Bolted to the foot spring of a prosthetic leg, this bracket carries the ankle's pivot and the lower end of the actuator that tilts the foot. From the point of the flat spring blade under the pivot, x forward along the blade and y square to it, the pivot is at (0, 22.5), a 10 mm pin in a bush 12 outside and 20 long, between frame ears of radius 11 that stand 20.4 apart under a roof 12.5 from the pivot; the actuator's 8 mm pin is at (−45.3, 9.4), through an eye 10 wide and 8.5 in radius; two M8 x 20 bolts come up through the 8 mm blade at x = −26, 8.5 to each side. A magnet 3 across and 2 thick lies flush in the bracket's top at x = 1, and marks the rest angle for a Hall sensor in the roof. The blade slopes 21° down to the toes at rest, and the foot must stop at 11° toe up. The wearer's 1,230 N acts 121 mm ahead of the pivot, the actuator pulls with 3.4 kN, and 250 are needed yearly.

Both pins and the blade's seat set the ankle's geometry, so they are machined in one block of 7075-T6.

The pivot sits in a tongue 20 wide and 10.5 in radius. Beside it the body is cut down to y = 9, which leaves 2.5 mm under the frame's ears at every angle. A nose on top of the tongue meets the frame's roof at 11° toe up, so no separate stop is needed.

The actuator's eye would almost touch the blade, so its 10.4 slot is open right through the base. The cheeks beside it are 10.8 thick and see 3,400/(2 x 10.8 x 8) = 20 MPa.

On the ball of the foot the blade levers round the front lip. 1,230 N at 114 mm, over 42 mm to the bolts, is 3.3 kN, or 1.7 kN each. The body is 15.5 high there and takes 12 mm of thread. The lip has a 3 mm radius so that it doesn't notch the blade.

The model, in CadQuery:

```python
"""Foot bracket."""

import math

import cadquery as cq

LOWER_PIN = (-47, 4)  # from the ankle pivot
TOE_UP = 10
LEAD_IN = 0.4  # at the mouth of a bore
HEAD_HALF = 16
TONGUE_HALF, TONGUE_R, TONGUE_ROOF = 10, 10.5, 12.5
PIVOT_D = 10
PIN_D = 8
BUSH_WALL = 1
EYE_HALF = 5
SIDE_PLAY = 0.2
INDEX_X = 1
BLADE_SLOPE, PIVOT_HIGH = 21, 22.5
BRACKET_REAR, BRACKET_FRONT, BRACKET_HALF, BRACKET_BASE = -54, 19, 20, 4
BRACKET_LIP = 3  # the radius over which the foot blade leaves the bracket
BRACKET_WAIST, BRACKET_CHEEK = 15.5, 7.5
TOE_STOP, NOSE = TOE_UP + 1, (9.5, 12.5)  # at this angle a nose on the tongue meets the frame's roof, between these x
BRACKET_BOLTS = [(-26, -8.5), (-26, 8.5)]


def outline(points):
    """A polygon; a third number rounds that corner."""
    corners = [p[:2] for p in points]
    shape = cq.Sketch().polygon(corners + corners[:1])
    for p in points:
        if len(p) > 2:
            corner = cq.selectors.NearestToPointSelector((p[0], p[1], 0))
            shape = shape.reset().vertices(corner).fillet(p[2])
    return shape.reset()


def turn_by(point, angle):
    x, y = point
    c, s = math.cos(math.radians(angle)), math.sin(math.radians(angle))
    return x * c - y * s, x * s + y * c


def bracket_pin():
    """The actuator's lower pin in the bracket's side view, whose x runs along the foot blade."""
    x, y = turn_by(LOWER_PIN, BLADE_SLOPE)
    return x, y + PIVOT_HIGH


def bracket_nose():
    """Rear and front end of the toe-up stop in the bracket's side view."""
    return [(x, y + PIVOT_HIGH) for x, y in (turn_by((at, TONGUE_ROOF), BLADE_SLOPE - TOE_STOP) for at in NOSE)]


x, y = bracket_pin()
cheek, top, (rear, front) = BRACKET_CHEEK, PIVOT_HIGH + TONGUE_R, bracket_nose()
side = [(BRACKET_REAR, 0), (BRACKET_FRONT, 0, BRACKET_LIP), (BRACKET_FRONT, BRACKET_BASE), (TONGUE_R, BRACKET_BASE + 3, 4.2), (TONGUE_R, top), front, rear, (rear[0] - 3, top, 4.2),
        (-6.5, top, 7), (-15, BRACKET_WAIST, 6), (x + 12, BRACKET_WAIST, 6), (x + 5, y + cheek, 6), (BRACKET_REAR, y + cheek, cheek)]
bracket = cq.Workplane("XY").placeSketch(outline(side)).extrude(BRACKET_HALF, both=True)

head = outline([(-60, BRACKET_BASE), (20, BRACKET_BASE), (20, 40), (-60, 40)])
tongue = outline([(-17, 40), (-17, 9, 8), (20, 9), (20, 40)])
for way in (1, -1):
    bracket = bracket.cut(cq.Workplane("XY", origin=(0, 0, way * HEAD_HALF)).placeSketch(head).extrude(way * 10))
    bracket = bracket.cut(cq.Workplane("XY", origin=(0, 0, way * TONGUE_HALF)).placeSketch(tongue).extrude(way * 12))

slot = EYE_HALF + SIDE_PLAY
eye = outline([(-60, -slot), (x + 12, -slot, 4.2), (x + 12, slot, 4.2), (-60, slot)])
bracket = bracket.cut(cq.Workplane("XZ").placeSketch(eye).extrude(-30))

for at, d, half in (((0, PIVOT_HIGH), PIVOT_D + 2 * BUSH_WALL, TONGUE_HALF), ((x, y), PIN_D, HEAD_HALF)):
    for way in (1, -1):
        mouth = cq.Workplane(cq.Plane((*at, way * half), (1, 0, 0), (0, 0, way)))
        bracket = bracket.copyWorkplane(mouth).pushPoints([(0, 0)]).cskHole(d, d + 2 * LEAD_IN, 90, depth=half)

bracket = bracket.cut(cq.Workplane("XZ").pushPoints(BRACKET_BOLTS).circle(4).extrude(-25))  # M8
bracket = bracket.cut(cq.Workplane("XZ", origin=(INDEX_X, top, 0)).circle(1.55).extrude(2, both=True))  # index magnet

result = bracket
```
